Fourteen magnets turn round the stator of a drone motor, and this ring carries them and closes their magnetic circuit. Heights are from the motor's mounting face.

The stator is 42 mm across and stands from 9.5 to 23.5 mm. Each magnet is a flat block, 14 mm high, 6.8 mm wide and 1.7 mm thick, bonded level with the stator, and gives about 1 T in the gap. They must be evenly spaced without a jig. Above the magnets, the rotor cap's 46.89 mm spigot fits into the ring from 23.5 to 26 mm and takes up to 1.6 N m from it to the propeller. The motor's fixed foot ends at 5 mm. Speed reaches 9,000 rpm, and 12,000 rings are needed a year.

The ring has to conduct magnetic flux, which rules out aluminium. Mild steel does it cheaply, turned from tube.

Half of each magnet's flux runs each way round the ring. It is densest at the magnet's edge, where 1 T × 3.4 mm through 1.75 mm of steel is 1.9 T, close to saturation. A thinner ring would lose flux, so the outside is 50 mm, which leaves 2 mm behind each magnet's middle.

Fourteen broached grooves, 7 mm wide, space the magnets. Their flat beds lie 23 mm from the axis, so the magnets' faces are at 21.3 mm and clear the stator by 0.3 mm. The bore between grooves is 45.4 mm.

At the top the bore opens to 46.8 H7 for the cap's spigot, a firm press. The step below it lies level with the magnets' upper ends. The ring starts at 8 mm, which covers the magnets' lower ends and stays 3 mm above the foot.

CAD program (FreeCAD, mm):

```python
"""Rotor ring."""

import FreeCAD as App
import Part
from FreeCAD import Vector

STATOR_Z = 9.5
STATOR_H = 14
RING_D, RING_BORE, RING_Z, RING_TOP, RING_SEAT_D = 50, 45.4, 8, 26, 46.8
POLES = 14
MAGNET_W = 6.8
MAGNET_BED = 23
MAGNET_PLAY = 0.2

MAGNET_TOP = STATOR_Z + STATOR_H

ring = Part.makeCylinder(RING_D / 2, RING_TOP - RING_Z, Vector(0, 0, RING_Z))
ring = ring.cut(Part.makeCylinder(RING_BORE / 2, RING_TOP - RING_Z, Vector(0, 0, RING_Z)))
ring = ring.cut(Part.makeCylinder(RING_SEAT_D / 2, RING_TOP - MAGNET_TOP, Vector(0, 0, MAGNET_TOP)))

# grooves that locate the magnets
groove_w = MAGNET_W + MAGNET_PLAY
groove = Part.makeBox(2, groove_w, RING_TOP, Vector(MAGNET_BED - 2, -groove_w / 2, 0))
ring = ring.cut([groove.rotated(Vector(0, 0, 0), Vector(0, 0, 1), i * 360 / POLES) for i in range(POLES)])

result = ring.removeSplitter()
Part.show(result)
```
